The port wing of a small cargo aircraft ends in two open skins, and this part closes them.

- Datum: the leading edge at the skins' outer end, which is cut square to the span.
- The chord there is 255 mm. Inside the skins the section is 24.4 mm deep above the chord line and 10 mm below, with the thickness form of a NACA four-digit aerofoil. The skins are 1.2 mm thick.
- Outboard, the leading edge runs forward 186 mm per metre of span and the trailing edge 326 mm per metre.
- The outside must run on flush from the skins and end in a rounded form.
- The part must locate itself in the skins and be bonded there for good. The skins' nose is filled by their own seam for the first 8 mm of chord. A plywood rear spar stands between them, its front face at 61% of the chord, and stops about 4 mm short of their end.
- Air load: about 50 N upwards at ultimate load. It also takes knocks in the hangar.
- It flies in rain and sun. 40 a year.

The tip has to carry on a tapering, swept section and close it in a double curve, so I print it in PA12 and need no mould.

It reaches 67 mm past the skins. Its sections shrink toward the end along a rounded curve, taking a little more off the chord at the rear than at the front.

A spigot 16 mm long enters the skins with 0.1 mm for glue on each face. It stops a little past the middle of the chord, about 12 mm ahead of the rear spar, where the section is still deep enough to guide it, and it is cut back about 12 mm at the nose to clear the seam.

Solid nylon would be dead weight at the far end of the wing. A pocket from 14% to 52% of the chord runs 49 mm in from the spigot's end and leaves about 4 to 7 mm of nylon above and below it in the spigot. With 50 N spread over the tip, the walls are set by handling. But the pocket takes out only about a quarter of the nylon: some 290 cm³, nearly 0.3 kg, is left, most of it solid behind and outboard of the pocket. Before the tip is made, that part must be hollowed too, from the side that faces the wing, to walls of 3 mm.

CAD program (build123d, mm):

```python
"""Port wing tip.

x runs outboard, y aft and z up from the leading edge at the wing's root. The brief's datum, the leading edge at the skins' outer end, lies at (2215, -412, 0).
"""

import functools
import math
from typing import NamedTuple
from build123d import *

AFT = (0, 1, 0)
OUT = (1, 0, 0)
SIDES = (1, -1)
CUT = Mode.SUBTRACT


def aim(at, z, x=None):
    """A place at a point, with its own z (and x) pointing as given."""
    return Location(Plane(at, x_dir=x, z_dir=z))


def rib_at(x):
    """The place of a plate along the body: its outline is drawn in y and z."""
    return aim((x, 0, 0), OUT, AFT)


def spread(a, b, steps):
    return [a + (b - a) * k / steps for k in range(steps + 1)]


BOND = 0.1


class Panel(NamedTuple):
    """A tapered aerofoil along x, with the root's leading edge at the origin."""
    span: float
    root: float
    tip: float
    sweep: float  # the tip's leading edge
    above: float  # half depths at the root
    below: float
    skin: float


WING = Panel(2215, 564, 255, -412, 54, 22, 1.2)
TAIL = Panel(738, 439, 196, 710, 26, 26, 1.5)
FIN = Panel(327, 331, 198, 245, 17, 17, 2)
WING_CAP = (67, 0.14, 0.16)
CAP_SPIGOT, RIB_START = 16, 0.03  # the spigot's length, and the part of the chord that the seam fills; the spigot is cut back 4 mm further


def spot(place, *point):
    return (place * Pos(*point)).position


def way(place, direction):
    return spot(place, *direction) - place.position


def spline(points):
    return Edge.make_spline([Vector(p) for p in points], parameters=list(range(len(points))))


def block(x0, x1, y0, y1, z0, z1, mode=Mode.ADD, radius=0, at=Location()):
    """A box between limits, with its upright edges rounded."""
    box = Solid.make_box(abs(x1 - x0), abs(y1 - y0), abs(z1 - z0), Plane((min(x0, x1), min(y0, y1), min(z0, z1))))
    add(at * (box.fillet(radius, box.edges().filter_by(Axis.Z)) if radius else box), mode=mode)


def prism(plane, outline, start, end, mode=Mode.ADD):
    """An outline (a face, or its corners) drawn on a plane, and extruded between two offsets from it."""
    face = Face(Wire.make_polygon(outline)) if isinstance(outline, list) else outline
    add(Solid.extrude(plane.offset(start) * face, plane.z_dir * (end - start)), mode=mode)


def rounded(points, radius):
    face = Face(Wire.make_polygon(points))
    return face.fillet_2d(radius, face.vertices()) if radius else face


def foil(u):
    """The NACA four-digit thickness, 1 at its deepest."""
    return 10 * (0.2969 * math.sqrt(u) - 0.126 * u - 0.3516 * u ** 2 + 0.2843 * u ** 3 - 0.1036 * u ** 4)


CHORD_STEPS = [1 - math.cos(math.pi / 2 * k / 14) for k in range(15)]


def chord(panel, s):
    """A panel's leading edge and chord at s along its span."""
    return panel.sweep * s / panel.span, panel.root + (panel.tip - panel.root) * s / panel.span


def panel_line(panel, s, side):
    lead, length = chord(panel, s)
    return [Vector(s, lead + u * length, (panel.above if side > 0 else -panel.below) * length / panel.root * foil(u)) for u in CHORD_STEPS]


def stood_off(line, neighbour, side, wall, rims):
    """A section moved outward in its own plane, so that the skin is `wall` thick. A wing's trailing edge is trimmed square to the parting,
    and its nose, if listed in `rims`, stays on it. The branch for an axis along y doesn't run here."""
    axis = Vector(AFT if abs(line[0].Y - line[-1].Y) < 0.01 else OUT)
    points = []
    for k, point in enumerate(line):
        along = line[min(k + 1, len(line) - 1)] - line[max(k - 1, 0)]
        if k in rims and axis.X:
            along = Vector(0, 0, side)
        flat = axis.cross(along).normalized() * (side if axis.X else -side)
        step = neighbour[k] - point
        shift = flat * math.hypot(1, step.dot(flat) / step.dot(axis))
        if axis.X and k == len(line) - 1:
            shift = Vector(0, 0, shift.length ** 2 / shift.Z)
        if k in rims and axis.Y:
            shift = Vector(shift.X / (1 + abs(flat.Z)), 0, side)
        points.append(point + shift * wall)
    return points


def panel_lines(panel, side, wall=0, stations=None):
    return [stood_off(panel_line(panel, s, side), panel_line(panel, s + 1, side), side, wall, (0,)) for s in stations or (0, panel.span)]


def panel_clear(panel):
    def clear(x, y, side):
        lead, length = chord(panel, x)
        depth = (panel.above if side > 0 else panel.below) * length / panel.root
        return side * (depth * foil((y - lead) / length) - BOND)
    return clear


def reach(clear, place, u, side, thickness):
    """How far a plate at `place` may rise (or fall) at u before either of its faces meets the skin."""
    limits = []
    for face in (-thickness / 2, thickness / 2):
        v = 0
        for _ in range(2):
            point = spot(place, u, v, face)
            v += (clear(point.X, point.Y, side) - point.Z) / way(place, AFT).Z
        limits.append(v)
    return (min if side * way(place, AFT).Z > 0 else max)(limits)


def relief(clear, place, u0, u1, margin, radius=5):
    """A lightening window from u0 to u1 that leaves a margin to both skins."""
    return rounded([(u, reach(clear, place, u, side, 0) - side * margin) for u, side in ((u0, -1), (u1, -1), (u1, 1), (u0, 1))], radius)


def aerofoil(upper, lower):
    """The closed section of two half sections that meet at the leading edge."""
    return Wire([spline(upper), Edge.make_line(upper[-1], lower[-1]), spline(lower)])


def panel_body(panel, wall, start, end, shorten=0):
    """A panel as one solid, `wall` outside the inside of its skins; `shorten` leaves off so many of the last points."""
    halves = (panel_lines(panel, side, wall, (start, end)) for side in SIDES)
    return Solid.make_loft([aerofoil(a[:len(a) - shorten], b[:len(b) - shorten]) for a, b in zip(*halves)], ruled=True)


def tip_cap(panel, length, front, rear):
    """The rounded end of a panel, with a spigot that enters its skins."""
    sections = []
    for a in spread(0, math.radians(80), 5):
        s, left = panel.span + BOND + (length - BOND) * math.sin(a) / math.sin(math.radians(80)), math.cos(a)
        lead, whole = chord(panel, s)
        start, short = lead + front * whole * (1 - left), 1 - (front + rear) * (1 - left)
        middle = (panel.above - panel.below) / 2 * whole / panel.root * (1 - left)
        sections.append(aerofoil(*([Vector(s, start + (p.Y - lead) * short, p.Z * left + middle * foil(u)) for p, u in zip(panel_lines(panel, side, panel.skin, [s])[0], CHORD_STEPS)] for side in SIDES)))
    with BuildPart() as part:
        add(Solid.make_loft(sections))
        if panel is not FIN:
            add(panel_body(panel, -BOND, panel.span - CAP_SPIGOT, panel.span + 1, shorten=6 if panel is TAIL else 4))
    return part.part


@functools.cache
def make_port_wing_tip():
    with BuildPart() as part:
        add(tip_cap(WING, *WING_CAP))
        lead, length = chord(WING, WING.span)
        pocket = relief(panel_clear(WING), rib_at(WING.span), lead + 0.14 * length, lead + 0.52 * length, 4)
        prism(Plane.YZ, pocket, WING.span - 2 * CAP_SPIGOT, WING.span + WING_CAP[0] / 2, CUT)
        block(WING.span - 2 * CAP_SPIGOT, WING.span + BOND, lead - 10, lead + RIB_START * length + 4, -20, 20, CUT)
    return part.part


result = make_port_wing_tip()
```
